The pan forms the floor, sides and connector end of a slide-in fan tray and carries everything. Datum: floor underside, middle of connector end; x right, y toward handle, z up, mm.

- Bay: walls x±90.5, flat floor.
- Lid: skirts inside x±89, underside z43, tabs outside x±87.4. Skirts gap 32.4 at y62/162/262; bay edges mustn't snag there. Nut hole 5.4 at x0,z37.5.
- Fans: centres (8.5,103),(8.5,243); bore 115.6, hub 54, holes 105 square, 5 mm countersunk screws.
- Connector: centre x-43.5,z16.5; floats ±1.3; pushes 60 N. Outline: (-11.2,10),(18.4,10),(18.4,-1.2),(11.2,-1.2),(11.2,-11),(-11.2,-11),(-18.5,-10.2),(-18.5,-1.8),(-11.2,-1.8), plus R4.2 at (-18.5,-6). M3 screws: (17,-7),(-17,7).
- Faceplate: y320; flush M3 at (±40,310), sides y310,z36.
- Latch, right wall: M3 studs y214/232,z18; teeth y288–298, z6–7 and z29–30.
- 4.2 holes: board x-80.5/-59.5,y224/299.5; key post, left wall, y162,z34.
- Earth stud: (10,32).
- Wire ties: (-70,70),(-70,145),(-60,200).

3,000 yearly, indoors.

This piece carries everything and slides on its underside, so I make it from one 1 mm DC01 sheet, turret-punched, folded and zinc plated. All screws through floor and sides are countersunk.

- Each fan blows through hexagons of 4.3 mm at 5.4 mm pitch, 63% open. They stay inside the 115.6 mm bore, so none opens into the box beside the fan. Under the hub the sheet stays solid, all but the rim.
- Six ramped pads, 1.5 mm high, fill the gaps in the lid's skirts. They reach x ±90.2, 0.3 mm inside the bay's walls, and carry its edge across.
- The window follows the connector's outline with 1.5 mm all round, 0.2 mm more than the float.
- The end wall takes the 60 N push, so 10 mm return tabs stiffen its edges. The tabs' bends end at y2. Side walls that began there too would run into them over z3.5–6 with no gap, which one folded sheet can't have and which leaves no room to overbend, so their front edges stand 0.3 mm back, at y2.3.
- The slots leave the latch's teeth 1 mm all round.
- Lanced bridges, 2.5 mm high, let the ties pass under without loose clips.

CAD program (FreeCAD, mm):

```python
"""Pan."""

import math
import FreeCAD as App
import Part
from FreeCAD import Vector

WIDTH, HEIGHT, LENGTH = 180, 44, 320
T, R = 1, 1  # sheet and inside bend radius of pan and lid
BEND = T + R
LID_X = WIDTH / 2
PAN_X = LID_X - T - 0.3
WALL_X = PAN_X - T  # inner face of the side walls
WALL_Z = HEIGHT - BEND
RETURN_Y, RETURN_Z, SILL_Z, SEAM = 10, 3.5, 6, 0.3  # the end wall's return tabs lie over a sill of the side walls
RETURN_GAP = 1.2  # room for the tabs while the end wall is overbent
LIP_Z = 37.5
TAB_YS = (62, 162, 262)
PAD_L, PAD_W, PAD_R, PAD_H, PAD_Z = 26, 12, 2, 1.5, 19  # ramped pads in the walls carry the bay's edge over the gaps in the skirts
LID_NUT_HOLE = 5.4
M3 = 3
M3_CLOSE = 3.2
M3_HOLE = 3.6
M3_SINK = 5
M3_CLINCH = 4.2
FACE_SCREW_Y, SIDE_SCREW_Z = LENGTH - 10, 36
KEY_AT = (TAB_YS[1], 34)  # a post in the left wall runs in a groove of the bay, and stops an inverted tray half way in
FAN_X, FAN_YS = 8.5, (103, 243)
FLOOR_GRILLE = {"af": 4.3, "pitch": 5.4, "hub": 26, "reach": 56}  # under 5 across corners, and inside the fan's ring
FAN_P = 105
FAN_SCREW_HOLE = 5.4
FAN_SCREW_SINK = 6.8
FAN_SCREWS = [(FAN_X + i * FAN_P / 2, y + j * FAN_P / 2) for y in FAN_YS for i in (-1, 1) for j in (-1, 1)]
PLUG_X, PLUG_Z = -43.5, 16.5
BODY_X, BODY_TOP, BODY_BOTTOM, WING_X, WING_BOTTOM = 11.2, 10, -11, 18.4, -1.2
LOBE_AT, LOBE_R, WINDOW_GAP = (-18.5, -6), 4.2, 1.5
FORK_AT = (17, -7)
PLUG_SCREWS = [(PLUG_X + s * FORK_AT[0], PLUG_Z + s * FORK_AT[1]) for s in (-1, 1)]
FOOT_SCREWS = [(x, FACE_SCREW_Y) for x in (-40, 40)]
HANDLE_Z = 18
LEAF_T = 1
LEAF_R = 4
LEAF_W = 14
LEAF_Y, LEAF_Z = LENGTH - 111, HANDLE_Z - LEAF_W / 2
LEAF_STUDS = (5, 23)
TOOTH_FROM = 79
TOOTH_TO = 89
SLOT_PLAY = 1
TOOTH_SLOTS = [(LEAF_Y + TOOTH_FROM - SLOT_PLAY, z - SLOT_PLAY, LEAF_Y + TOOTH_TO + SLOT_PLAY, z + LEAF_T + SLOT_PLAY)
               for z in (LEAF_Z - LEAF_R - LEAF_T, LEAF_Z + LEAF_W + LEAF_R)]
BOARD_L = 100
LANE_X = -70  # the wiring lane beside the fans
BOARD_Y = LENGTH - 0.5 - BOARD_L / 2
BOARD_HOLES = [(x, y) for x in (-10.5, 10.5) for y in (-45.5, 30)]
STANDOFFS = [(LANE_X + x, BOARD_Y + y) for x, y in BOARD_HOLES]
TIE_YS, LEAD_TIE_AT = (70, 145), (-60, 200)  # two on the harness, one on the fans' leads
TIES = [(LANE_X, y) for y in TIE_YS] + [LEAD_TIE_AT]
BRIDGE_L = 16
BRIDGE_W = 4
BRIDGE_H = 2.5
EARTH_AT = (10, 32)

X, Y, Z = Vector(1, 0, 0), Vector(0, 1, 0), Vector(0, 0, 1)


def block(x0, y0, z0, x1, y1, z1):
    return Part.makeBox(x1 - x0, y1 - y0, z1 - z0, Vector(x0, y0, z0))


def prism(points, direction):
    return Part.Face(Part.makePolygon(points + points[:1])).extrude(direction)


def edges_along(shape, axis):
    return [e for e in shape.Edges if abs(e.tangentAt(e.FirstParameter).dot(axis)) > 0.999]


def bend(shape, radius, axis, side):
    """Round the edges along an axis that lie lowest in the direction of side."""
    edges = edges_along(shape, axis)
    lowest = min(e.CenterOfMass.dot(side) for e in edges)
    return shape.makeFillet(radius, [e for e in edges if e.CenterOfMass.dot(side) < lowest + 0.001])


def folded(outside, inside, axis, side):
    """Sheet between two blocks, bent at the selected edges."""
    return bend(outside, BEND, axis, side).cut(bend(inside, R, axis, side))


def countersunk(at, direction, hole, sink):
    """A screw hole through the sheet with a 90 degree countersink."""
    shank = Part.makeCylinder(hole / 2, T, at, direction)
    return shank.fuse(Part.makeCone(sink / 2, 0, sink / 2, at, direction))


def grille(kind):
    """Middles of the hexagons of both grilles in one sheet."""
    span, pitch = range(-13, 14), kind["pitch"]
    lattice = [((i + j % 2 / 2) * pitch, j * pitch * math.sin(math.pi / 3)) for j in span for i in span]
    return [(FAN_X + x, fan_y + y) for fan_y in FAN_YS for x, y in lattice if kind["hub"] < math.hypot(x, y) < kind["reach"]]


def plug_window(gap):
    """The window in the end wall for the connector's keyed body."""
    outline = [
        (-BODY_X - gap, BODY_TOP + gap), (-BODY_X - gap, LOBE_AT[1] + LOBE_R + gap), (LOBE_AT[0], LOBE_AT[1] + LOBE_R + gap),
        (LOBE_AT[0], LOBE_AT[1] - LOBE_R - gap), (-BODY_X - gap, BODY_BOTTOM - gap), (BODY_X + gap, BODY_BOTTOM - gap),
        (BODY_X + gap, WING_BOTTOM - gap), (WING_X + gap, WING_BOTTOM - gap), (WING_X + gap, BODY_TOP + gap),
    ]
    body = prism([Vector(PLUG_X + x, 0, PLUG_Z + z) for x, z in outline], Y * T)
    corners = [e for e in edges_along(body, Y) if e.CenterOfMass.x > PLUG_X + LOBE_AT[0] + 1]
    body = body.makeFillet(0.6, corners)
    lobe = Part.makeCylinder(LOBE_R + gap, T, Vector(PLUG_X + LOBE_AT[0], 0, PLUG_Z + LOBE_AT[1]), Y)
    return body.fuse(lobe)


def pad(sink=0):
    """The outside of a pad on the right wall or, one thickness further in, its hollow."""
    foot_x, top_x = PAN_X - sink, PAN_X - sink + PAD_H
    half_l, half_w = PAD_L / 2 + PAD_H, PAD_W / 2 + PAD_H
    body = block(foot_x - T / 2, -half_l, -half_w, top_x, half_l, half_w)  # rooted half a thickness below its foot
    body = body.makeFillet(PAD_R + PAD_H, edges_along(body, X))
    return body.makeChamfer(PAD_H, [e for e in body.Edges if e.CenterOfMass.x > top_x - 0.001])


# floor and side walls, which begin a seam behind the bends of the return tabs
pan = folded(
    block(-PAN_X, BEND + SEAM, 0, PAN_X, LENGTH, WALL_Z),
    block(-WALL_X, BEND + SEAM, T, WALL_X, LENGTH, WALL_Z),
    Y, Z,
)
pan = pan.cut(block(-PAN_X, 0, SILL_Z, PAN_X, RETURN_Y + RETURN_GAP, WALL_Z))

# end wall and its return tabs
pan = pan.fuse(folded(
    block(BEND - PAN_X, 0, 0, PAN_X - BEND, RETURN_Y, WALL_Z),
    block(BEND - PAN_X, T, T, PAN_X - BEND, RETURN_Y, WALL_Z),
    X, Y + Z,
))
tabs = folded(
    block(-PAN_X, 0, RETURN_Z, PAN_X, RETURN_Y, WALL_Z),
    block(-WALL_X, T, RETURN_Z, WALL_X, RETURN_Y, WALL_Z),
    Z, Y,
)
pan = pan.fuse(tabs.cut(block(-PAN_X, BEND, 0, PAN_X, RETURN_Y, SILL_Z + SEAM)))
pan = pan.removeSplitter()

# connector window and holes in the end wall
pan = pan.cut(plug_window(WINDOW_GAP))
for x, z in PLUG_SCREWS:
    pan = pan.cut(Part.makeCylinder(M3_CLOSE / 2, T, Vector(x, 0, z), Y))
pan = pan.cut(Part.makeCylinder(LID_NUT_HOLE / 2, T, Vector(0, 0, LIP_Z), Y))

# holes in the side walls
for s in (-1, 1):
    pan = pan.cut(countersunk(Vector(s * PAN_X, FACE_SCREW_Y, SIDE_SCREW_Z), Vector(-s, 0, 0), M3_HOLE, M3_SINK))
for y in LEAF_STUDS:
    pan = pan.cut(Part.makeCylinder(M3 / 2, T, Vector(WALL_X, LEAF_Y + y, LEAF_Z + LEAF_W / 2), X))
pan = pan.cut(Part.makeCylinder(M3_CLINCH / 2, T, Vector(-PAN_X, *KEY_AT), X))

for y in TAB_YS:
    for turn in (0, 180):
        outer, hollow = [
            p.rotated(Vector(0, 0, 0), Z, turn).translated(Vector(0, y, PAD_Z)) for p in (pad(), pad(T))
        ]
        pan = pan.fuse(outer).cut(hollow)

for slot in TOOTH_SLOTS:
    pan = pan.cut(block(WALL_X, *slot[:2], PAN_X, *slot[2:]))

# holes in the floor
for x, y in STANDOFFS:
    pan = pan.cut(Part.makeCylinder(M3_CLINCH / 2, T, Vector(x, y, 0)))
pan = pan.cut(Part.makeCylinder(M3 / 2, T, Vector(*EARTH_AT, 0)))
for x, y in TIES:
    pan = pan.cut(block(x - BRIDGE_W / 2, y - BRIDGE_L / 2, 0, x + BRIDGE_W / 2, y + BRIDGE_L / 2, T))

# bridges for the cable ties
arch = [(-BRIDGE_L / 2, 0), (BRIDGE_H - BRIDGE_L / 2, BRIDGE_H), (BRIDGE_L / 2 - BRIDGE_H, BRIDGE_H), (BRIDGE_L / 2, 0)]
for x, y in TIES:
    profile = arch + [(u, v + T) for u, v in reversed(arch)]
    pan = pan.fuse(prism([Vector(x - BRIDGE_W / 2, y + u, v) for u, v in profile], X * BRIDGE_W))

# the underside
for places, hole, sink in ((FAN_SCREWS, FAN_SCREW_HOLE, FAN_SCREW_SINK), (FOOT_SCREWS, M3_HOLE, M3_SINK)):
    for x, y in places:
        pan = pan.cut(countersunk(Vector(x, y, 0), Z, hole, sink))

corner_r = FLOOR_GRILLE["af"] / math.cos(math.pi / 6) / 2
corners = [(corner_r * math.sin(i * math.pi / 3), corner_r * math.cos(i * math.pi / 3)) for i in range(6)]
hexagons = Part.makeCompound([
    prism([Vector(x + u, y + v, 0) for u, v in corners], Z * T) for x, y in grille(FLOOR_GRILLE)
])

result = pan.removeSplitter().cut(hexagons)
Part.show(result)
```
